Each leg of a crop-spraying drone joins the body's flat floor through this fitting. The datum is the point where the leg's axis meets the floor's underside; x points outward, y along the body.

- The leg is an 18 mm tube that slopes down and outward, 23 degrees from plumb. Its end is 8.75 mm down the axis from the datum. An M3 cross-hole lies at 25, in the plane of the slope.
- The floor has M3 holes at (-15, ±10) and (7, ±16).
- A shell under the floor has a window round the fitting, 6.5 mm outside the lines that join the points (-15, ±10) and (12, ±16).
- In flight the leg hangs with up to 160 N; a hard landing pushes with about 200 N.
- Spray and washing; 1,200 a year, for all four corners.

The piece has to turn a sloping tube into a level face, which moulding does in one go. PA6-GF30 suits the loads and the spray. The screw pattern is even about y, so the same part fits every corner.

The flange is 4 mm thick and lies at 23 degrees to the socket. It runs 5 mm round the screws, which leaves 1.5 to the shell's window at the inner pair but only 0.4 at the outer pair. The socket reaches 36 mm down the leg's axis, so the leg sits 27 deep in an 18.2 bore. Landing loads go from the leg's end into the conical shoulder round a 15 mm way through the flange. Only the hanging load of 160 N relies on the cross bolt.

It is moulded along the leg's axis and parted at the flange, so the outside widens from 23 mm at the mouth toward the flange. Flat sides give the bolt's washers a seat. The leg's seat is sized afterwards and the holes are drilled in a jig.

The part in FreeCAD (millimetres):

```python
"""Leg socket. The leg hangs along -z; the flange lies level once the leg is splayed."""

import FreeCAD as App
import Part
from FreeCAD import Vector
from math import cos, radians, tan

ARM_Z = 450
M3_CLEAR = 3.4
M3_CLOSE = 3.2
LEAD_IN = 0.5
DRILL_POINT = 0.3
PLATE_T = 2
BODY_H = 40
FLOOR_Z = ARM_Z - BODY_H / 2
GEAR_BORE = 18.2
FOAM_D = 28
SKID_Z = FOAM_D / 2
LEG_L = 430
SPLAY = 23
TEE_D = 24
TEE_SEAT = 11
GEAR_GRIP, GEAR_PAD_D = 24.4, 7.5  # over the flat pads under the washers of each cross bolt
SOCKET_L, SOCKET_BOLT, SOCKET_FLANGE, SOCKET_WAY, SOCKET_LOBE = 36, 25, 4, 15, 5
SOCKET_HOLES = ((-15, -10), (7, -16), (7, 16), (-15, 10))


def along_leg(z):
    """The length of leg from the skid's axis up to the height z."""
    return (z - SKID_Z) / cos(radians(SPLAY))


LEG_TOP_Z = FLOOR_Z - PLATE_T
SOCKET_SEAT = along_leg(LEG_TOP_Z) - TEE_SEAT - LEG_L


def rectangle(length, width, z):
    """A level rectangle centred on the z axis."""
    x, y = length / 2, width / 2
    return Part.makePolygon([Vector(-x, -y, z), Vector(x, -y, z), Vector(x, y, z), Vector(-x, y, z), Vector(-x, -y, z)])


SOCKET_FACE = App.Placement(Vector(0, 0, 0), App.Rotation(Vector(0, 1, 0), SPLAY))


def socket_flange():
    corners = [Vector(x, y, 0) for x, y in SOCKET_HOLES]
    lobes = Part.Face(Part.makePolygon(corners + corners[:1])).makeOffset2D(SOCKET_LOBE)
    ellipse = Part.Face(Part.Wire(Part.Ellipse(Vector(0, 0, 0), TEE_D / 2 + 3, TEE_D / 2).toShape()))
    down = Vector(0, 0, -SOCKET_FLANGE / cos(radians(SPLAY)))
    lobes, ellipse = [face.transformed(SOCKET_FACE.toMatrix()).extrude(down) for face in (lobes, ellipse)]
    return lobes.fuse(ellipse).removeSplitter()


def leg_socket_body():
    tube = Part.makeCone((TEE_D - 1) / 2, (TEE_D + 0.5) / 2, SOCKET_L + TEE_D / 2, Vector(0, 0, -SOCKET_L))
    pad_z = -SOCKET_BOLT - GEAR_PAD_D / 2
    grow = 2 * SOCKET_L * tan(radians(0.6))
    pads = Part.makeLoft([
        rectangle(GEAR_GRIP - 0.1, GEAR_PAD_D, pad_z),
        rectangle(GEAR_GRIP - 0.1 + grow, GEAR_PAD_D + grow, pad_z + SOCKET_L),
    ], True, True)
    above = Part.makeBox(100, 100, 100, Vector(-50, -50, -SOCKET_FLANGE / 2))
    above = above.transformed(SOCKET_FACE.toMatrix())
    return tube.fuse(pads).cut(above).fuse(socket_flange()).removeSplitter()


def leg_socket_seats():
    """The leg's seat, which ends in the drill's point, and the way through the flange."""
    r = GEAR_BORE / 2
    profile = Part.makePolygon([
        Vector(0, 0, -SOCKET_L),
        Vector(r + LEAD_IN, 0, -SOCKET_L),
        Vector(r, 0, -SOCKET_L + LEAD_IN),
        Vector(r, 0, -SOCKET_SEAT),
        Vector(0, 0, -SOCKET_SEAT + DRILL_POINT * GEAR_BORE),
        Vector(0, 0, -SOCKET_L),
    ])
    seat = Part.Face(profile).revolve(Vector(0, 0, 0), Vector(0, 0, 1), 360)
    way = Part.makeCone(SOCKET_WAY / 2, (SOCKET_WAY + 1) / 2, SOCKET_SEAT + TEE_D / 2, Vector(0, 0, -SOCKET_SEAT))
    return [seat, way]


socket = leg_socket_body()
for seat in leg_socket_seats():
    socket = socket.cut(seat)
socket = socket.cut(Part.makeCylinder(M3_CLOSE / 2, 2 * TEE_D, Vector(-TEE_D, 0, -SOCKET_BOLT), Vector(1, 0, 0)))
for x, y in SOCKET_HOLES:
    hole = Part.makeCylinder(M3_CLEAR / 2, SOCKET_FLANGE + 2, Vector(x, y, -SOCKET_FLANGE - 1))
    socket = socket.cut(hole.transformed(SOCKET_FACE.toMatrix()))

result = socket
Part.show(result)
```
